Twenty a year of a load plate that turns with a machine's foot standing on it, 20 t at most.

Origin on the turning axis, at the plate's underside.

- Below: a pin with a flange 188 mm across, borne by a bearing race of 120 to 170 mm. Its pilot is 24.97 mm across and 10 mm high. It has six M10 threads, 21 mm deep, on a 70 mm circle.
- Above: a square rubber pad of 320 mm, corners rounded to 15 mm. Its six M8 screws stand at x = −140, 0 and 140, y = ±140 mm, and reach 12 mm into the plate.
- No more than 38 mm of height between flange and pad.
- The frame's upright plates end 18 mm below the underside, and the corners pass over them as it turns.
- Worst load: 200 kN on a line 120 mm from the axis, across the full width.

The overhang beyond the bearing sets the thickness. A line load 120 mm out stands 35 mm outside the race's edge. In a plate 320 mm wide and 31.75 thick that gives 200,000 × 35 / (320 × 31.75² / 6) = 130 MPa. At 20 mm it would be 328 MPa, close to the yield of S355.

The outline follows the pad, so the rubber is supported to its edge.

All fixings work from above. Six countersunk M10 holes take the screws into the pin, flush under the pad. Six blind M8 threads, 14 mm deep, hold the pad. A 25 mm bore on the axis fits the pilot, so the screws need not centre the plate.

The square is plasma-cut from plate, then drilled, reamed and tapped in a jig.

The part in CadQuery (millimetres):

```python
"""Turntable plate."""

import cadquery as cq

LEAD = 0.8  # lead-in chamfer of bores and shaft ends
PITCH = {3: 0.5, 4: 0.7, 5: 0.8, 6: 1, 8: 1.25, 10: 1.5, 12: 1.75, 20: 2.5}  # ISO 261, coarse
CLEAR = {3: 3.4, 4: 4.5, 5: 5.5, 6: 6.6, 8: 9, 10: 11, 12: 13.5, 20: 22}  # ISO 273, medium
SINK = 2.24  # head of an ISO 10642 screw, in diameters
PAD_SCREW = 8
PAD_INSET = 20
PAD_TAP = 14
TABLE_W = 320
TABLE_T = 31.75
TABLE_CORNER = 15
KING_PILOT_D = 25
KING_CIRCLE = 70
KING_SCREW = 10

PAD_SPAN = TABLE_W - 2 * PAD_INSET

result = (
    cq.Workplane("XY")
    .box(TABLE_W, TABLE_W, TABLE_T, centered=(True, True, False))
    .edges("|Z")
    .fillet(TABLE_CORNER)
    # Fitting bore with a lead-in
    .faces("<Z")
    .workplane()
    .cskHole(KING_PILOT_D, KING_PILOT_D + 2 * LEAD, 90)
    .faces(">Z")
    .workplane()
    .polarArray(KING_CIRCLE / 2, 0, 360, 6)
    .cskHole(CLEAR[KING_SCREW], SINK * KING_SCREW, 90)
    # Blind threads
    .faces(">Z")
    .workplane()
    .rarray(PAD_SPAN / 2, PAD_SPAN, 3, 2)
    .hole(PAD_SCREW, PAD_TAP)
    .faces(">Z")
    .workplane()
    .rarray(PAD_SPAN / 2, PAD_SPAN, 3, 2)
    .hole(PAD_SCREW - PITCH[PAD_SCREW], PAD_TAP + 3 * PITCH[PAD_SCREW])
)
```
